- Two batteries stand end to end in a truck; this part holds them down and carries two fuse holders.
- Datum: the middle between the batteries, on their level tops. Each battery is 260 long, 168 wide and 22.5 kg, centred 133 off the datum.
- M8 tie rods come up 285 to each side.
- The terminals, 17 across, stand 55 off the centre line.
- Each fuse holder needs two M4 threads 52 apart; the holders are centred 165 and 235 to the right.
- Bumps of 2 g lift each battery with 440 N.
- It comes out with the batteries through a hatch of 610 x 179.
- Yearly need: 200.

The 2 g bump sets the section. Each battery pushes up with 440 N, 152 mm inside its tie rod: 67 N m. A bar 36 x 8 has a modulus of 384 mm³ and sees 174 MPa, or 188 across the nearest M4 thread; at 6 mm thick it would see 310 and yield in S235.

So it is an 8 mm plate, laser-cut, 600 long. That takes it 15 mm past each rod, and still lets it through the 610 hatch flat. At 36 wide its edge stays 28 mm from the terminals, which matters for bare steel tools and a steel strap, and powder coating covers it.

The thickness also gives the four M4 threads for the fuse holders 8 mm of depth, without nuts underneath. The rods pass through 9 mm holes.

The part in OpenSCAD (millimetres):

```openscad
// Battery strap.

$fn = 96;

tie_rod_x = 285;
charge_fuse_x = 235;
vacuum_fuse_x = 165;
fuse_screws = [-26, 26];
free_8 = 9;
fuse_screw_hole = 4;

length = 2 * (tie_rod_x + 15);
width = 36;
thickness = 8;
corner_radius = 6;
eps = 0.01;

// Through holes along z.
module holes(diameter, spots) {
    for (spot = spots)
        translate([spot[0], spot[1], -eps])
            cylinder(d = diameter, h = thickness + 2 * eps);
}

difference() {
    linear_extrude(thickness)
        offset(r = corner_radius)
            square([length - 2 * corner_radius, width - 2 * corner_radius], center = true);

    holes(free_8, [for (s = [-1, 1]) [s * tie_rod_x, 0]]);
    holes(fuse_screw_hole, [for (x = [charge_fuse_x, vacuum_fuse_x], u = fuse_screws) [x + u, 0]]);
}
```
